Everything a welding robot carries bolts to this part, and the torch cable runs through it. Datum: the front face of the inner ring of its bearing, z forward; angles as seen from the front.

- Bearing: 70 mm bore. Its inner ring must be clamped from the front.
- Behind it: a hollow gear, 50 mm bore, which drives the part. Its end lies at z = -2.2, with four M4 threads on a 60 mm circle at 0°, 90°, 180° and 270°.
- A lip seal for a 74 mm shaft, at z = 13 to 16, pushed on from the front.
- Tool face at z = 28: 50 mm H7 bore, eight M4 on a 60 mm circle, the first at 22.5°, and a 4 mm dowel on that circle at 45°.
- A zero mark is needed at 135°.

Loads: 38 N m of torque at peak, 300 N at the tool face. Up to 600°/s, in spatter. 1,500 a year.

A lip seal runs on this part for its whole life, so it wants a hard, round track. C45 allows that: the flange is turned, the 74 mm track is induction hardened, then track, spigot and bore are ground.

At the back a 70 mm spigot, 2 mm long, centres it in the bearing. It ends 0.2 mm short of the gear, so the four screws clamp the bearing ring between the two. With about 4 kN each, friction holds 4 x 4,000 x 0.15 x 0.036 = 86 N m, against 38.

Their heads must not stand in the way of a tool, so they sink 8 mm into counterbores. These leave only 1.25 mm to the bore, the thinnest wall here.

The front 4 mm taper from 74 to 71 mm, which opens the seal's lip as it goes on. A shallow 2 mm wide groove at 135° is the zero mark.

The part in CadQuery (millimetres):

```python
"""Tool flange. Here z = 0 is the back end of the spigot, 2 mm behind the brief's datum, so the tool face lies at z = 30."""

import math
import cadquery as cq

FLANGE_L = 100
LEAD_IN = 0.5
PITCH = {3: 0.5, 4: 0.7, 5: 0.8, 6: 1, 8: 1.25, 10: 1.5, 12: 1.75, 16: 2}
CLEAR = {3: 3.4, 4: 4.5, 5: 5.5, 6: 6.6, 8: 9, 10: 11, 12: 13.5, 16: 18}
WRIST_BEARING = {"bore": 70, "od": 86, "w": 8}
WRIST_SEAL = {"bore": 74, "od": 82, "w": 3}
TICK_W = 2
TICK_DEEP = 0.5
PILOT = 2
BODY_FACE = 72
TOOL_BORE = 50
TOOL_PCD = 60
J6_TICK = 135

POINT = math.tan(math.radians(20)) / 2  # a 140 degree drill point, in diameters


def blind_hole(d, depth, drill_d, drill_depth):
    """The solid taken out by a drill and then a tap or reamer, down from the origin."""
    return (
        cq.Workplane("XZ")
        .polyline([
            (0, 0),
            (d / 2, 0),
            (d / 2, -depth),
            (drill_d / 2, -depth),
            (drill_d / 2, -drill_depth),
            (0, -drill_depth - POINT * drill_d),
        ])
        .close()
        .revolve(360, (0, 0), (0, 1))
        .val()
    )


def tapped(size, depth):
    return blind_hole(size, depth, size - PITCH[size], depth + 3 * PITCH[size])


def reamed(d, depth):
    return blind_hole(d, depth, d - 0.2, depth + 1)


TOOL_FLANGE_L = FLANGE_L - BODY_FACE + PILOT

spigot_r = WRIST_BEARING["bore"] / 2
seal_r = WRIST_SEAL["bore"] / 2
bore_r = TOOL_BORE / 2

body = (
    cq.Workplane("XZ")
    .polyline([
        (bore_r + LEAD_IN, 0),
        (spigot_r - LEAD_IN, 0),
        (spigot_r, LEAD_IN),
        (spigot_r, PILOT),
        (seal_r - LEAD_IN, PILOT),
        (seal_r, PILOT + LEAD_IN),
        (seal_r, TOOL_FLANGE_L - 4),
        (seal_r - 1.5, TOOL_FLANGE_L),
        (bore_r + LEAD_IN, TOOL_FLANGE_L),
        (bore_r, TOOL_FLANGE_L - LEAD_IN),
        (bore_r, LEAD_IN),
    ])
    .close()
    .revolve(360, (0, 0), (0, 1))
)

tool_face = (0, 0, TOOL_FLANGE_L)
tool_thread = tapped(4, 10)
tool_dowel = reamed(4, 6)

# Flange screws, with their heads sunk below the tool face
body = (
    body.faces(">Z").workplane(origin=tool_face)
    .polarArray(TOOL_PCD / 2, 0, 360, 4)
    .cboreHole(CLEAR[4], 7.5, 8)
)

# Tool threads and dowel
body = (
    body.faces(">Z").workplane(origin=tool_face)
    .polarArray(TOOL_PCD / 2, 22.5, 360, 8)
    .cutEach(lambda loc: tool_thread.moved(loc), True)
)
body = (
    body.faces(">Z").workplane(origin=tool_face)
    .polarArray(TOOL_PCD / 2, 45, 360, 1)
    .cutEach(lambda loc: tool_dowel.moved(loc), True)
)

# Zero mark
result = (
    body.faces(">Z").workplane(origin=tool_face)
    .polarArray((WRIST_SEAL["bore"] - 4) / 2, J6_TICK, 360, 1)
    .slot2D(6, TICK_W)
    .cutBlind(-TICK_DEEP)
)
```
